In the robot's suction gripper, a thin aluminium sheet closes the underside of a 300 x 200 mm plate with 10 mm corners. The plate has a vacuum room of 260 x 170 mm in it, at up to 17 kPa below the air outside. We need the seal.

From its middle, seen from above:
- 1.2 mm orifices in the sheet lie on a 7 x 5 grid of 40 x 38 mm, none in the middle
- four leaky screw holes at (±14, ±14), on a 56 mm island, must be sealed
- a 4 mm sensing bore through both parts at (-31, 44), in a 14 mm post, must stay apart from the room
- metal collars, 6 mm across and 1 mm high, stand on the plate round twelve screws at (±40, ±88.3), (±120, ±88.3) and (±133.3, ±38). They set the gap.

The sheet comes off for cleaning. 400 a year.

The collars fix a 1 mm gap, so 1.5 mm closed-cell foam is squeezed by a third: enough to seal, and gentle on a thin sheet. It is self-adhesive and stays on the sheet, so it comes off for cleaning in one piece and can't be refitted askew on it. But with the screws where the brief has them, sheet and foam together also fit the plate half a turn round: the foam then shuts the sensing bore, and the sheet's 4 mm hole opens into the vacuum room. So I put the foam's hole for the screw at (120, 88.3) at (110, 88.3), and ask the designer of plate and sheet to move that screw there too, with its collar and its holes in both, before any are made. Half a turn round, two of the twelve screws then miss their threads by 10 mm.

I cover the whole 300 x 200 mm instead of cutting a narrow frame. A frame would stretch in handling, and the sensing post and the island with the screw holes would each need a loose piece.

Over each of the 34 orifices is a 10 mm hole, so that foam can't creep across 1.2 mm. The sensing bore gets 5 mm, which leaves 3.3 mm of foam to the nearest orifice's hole. The collars get 6.4 mm. There the foam ends almost at the edge of the vacuum room, so a little air may slip past a screw; I accept that.

All the holes are round and go through, so one simple cutting die makes the part.

CAD program (build123d, mm):

```python
"""Plenum gasket."""

from functools import cache
from build123d import *

GASKET_T = 1.5
PLATE = (300, 200, 17)
PLATE_CORNER = 10
SHEET_STOP = 6
SHEET_SCREW_PATTERNS = ((80, 176.6), (240, 176.6), (266.6, 76))
MOVED_SCREW = {(120, 88.3): (110, 88.3)}  # out of the pattern, so that sheet and foam go on only one way
SWITCH_AT = (-31, 44)
SENSE_HOLE = 4
CELL_PITCH = (40, 38)
CELLS = (7, 5)


def corners(width, height):
    return tuple((i * width / 2, j * height / 2) for i, j in ((-1, -1), (1, -1), (1, 1), (-1, 1)))


SHEET_SPOTS = tuple(MOVED_SCREW.get(spot, spot) for pattern in SHEET_SCREW_PATTERNS for spot in corners(*pattern))
CELL_SPOTS = tuple((at.position.X, at.position.Y) for at in GridLocations(*CELL_PITCH, *CELLS) if at.position.length)  # none in the middle


@cache
def make_plenum_gasket():
    """Seen from above; its sticky face is z = 0, on the orifice sheet. It seals the rim, the island's screw holes and the sensing bore."""
    with BuildPart() as gasket:
        with BuildSketch():
            RectangleRounded(*PLATE[:2], PLATE_CORNER)
            for spots, d in ((CELL_SPOTS, 10), (SHEET_SPOTS, SHEET_STOP + 0.4), ((SWITCH_AT,), SENSE_HOLE + 1)):
                with Locations(*spots):
                    Circle(d / 2, mode=Mode.SUBTRACT)
        extrude(amount=GASKET_T)
    return gasket.part


result = make_plenum_gasket()
```
